A stepper motor turns the tuning nut of a vacuum capacitor through this part, at 600 rpm and with up to 0.5 N m. Heights are from the nut's top face: the nut is 16 mm across with a 10 mm bore, free for 15 mm down, and two M3 set screws 90° apart enter it at −3.5 mm; a ball bearing of 8 x 19 x 6 mm, its inner ring 11.5 mm and its outer ring 12 mm at their facing edges, stands from 1.5 to 7.5 mm, and a coupling hub with a 6.35 mm bore from 12.5 to 23.5 mm. The part is live, so it may not reach past the hub toward the earthed motor, and it must come out of the nut again when the drive is greased; it runs in clean, dry air, and 3,000 are made a year.

Three fits on one axis make this a turned part, with the bearing's seat ground. Stainless 303 cuts freely and needs no plating, which would spoil the fits.

The lower spigot is 9.98 mm across and 7 mm long. Two flats, 0.49 mm deep, face the set screws, so the marks the screws leave stay below the round and the spigot still pulls out.

An 11.5 mm shoulder, 1.5 mm thick, rests on the nut and carries the whole inner ring, but clears the outer one. The seat is 8.005 mm, a light press fit. Above it the shaft drops to 7.8 mm, so the bearing slides on freely until it reaches the seat.

At 12.5 mm a step down to 6.34 mm sets the hub's height. The stub ends at 23 mm, 0.5 mm inside the hub. It is the thinnest section: 0.5 N m gives 16 x 500 / (π x 6.34³) = 10 MPa of shear.

CAD program (OpenSCAD, mm):

```openscad
// Drive shaft.

$fn = 96;

EDGE = 0.3;
LEAD_IN = 0.5;
GUIDE_Z = 20;
GUIDE_L = 41;
PITCH = 0.75;
TURNS = 12;
STROKE = PITCH * TURNS;
SCREW_Z = GUIDE_Z + GUIDE_L;
COLLAR_T = 2;
LEDGE_Z = SCREW_Z + COLLAR_T + STROKE;
LEDGE_T = 3;
THRUST_H = 5.5;
NUT_Z = LEDGE_Z + LEDGE_T + THRUST_H;
NUT_L = 39;
NUT_BORE = 10;
SHAFT_Z = NUT_Z + NUT_L;
SHAFT_D = 6.35;
SHAFT_L = 23;
SPIGOT_L = 7;
FLATS = [0, 90];
FLAT_X = 4.5;
FLAT_L = 6;
SHOULDER_D = 11.5;
SHOULDER_T = 1.5;
HUB_SEAT_D = 7.8;
BEARING_BORE = 8;
BEARING_H = 6;
SPIGOT_D = NUT_BORE - 0.02;
JOURNAL_D = BEARING_BORE + 0.005;
STUB_D = SHAFT_D - 0.01;
HUB_Z = 132;
eps = 0.01;

journal = SHOULDER_T + BEARING_H;
seat = HUB_Z - SHAFT_Z;

module turned() {
    rotate_extrude()
        polygon([
            [0, -SPIGOT_L],
            [SPIGOT_D / 2 - EDGE, -SPIGOT_L],
            [SPIGOT_D / 2, -SPIGOT_L + EDGE],
            [SPIGOT_D / 2, 0],
            [SHOULDER_D / 2, 0],
            [SHOULDER_D / 2, SHOULDER_T],
            [JOURNAL_D / 2, SHOULDER_T],
            [JOURNAL_D / 2, journal],
            [HUB_SEAT_D / 2, journal + LEAD_IN],
            [HUB_SEAT_D / 2, seat],
            [STUB_D / 2, seat],
            [STUB_D / 2, SHAFT_L - EDGE],
            [STUB_D / 2 - EDGE, SHAFT_L],
            [0, SHAFT_L]
        ]);
}

difference() {
    turned();
    for (angle = FLATS)
        rotate([0, 0, angle])
            translate([FLAT_X, -SPIGOT_D / 2, -SPIGOT_L - eps])
                cube([1, SPIGOT_D, FLAT_L + eps]);
}
```
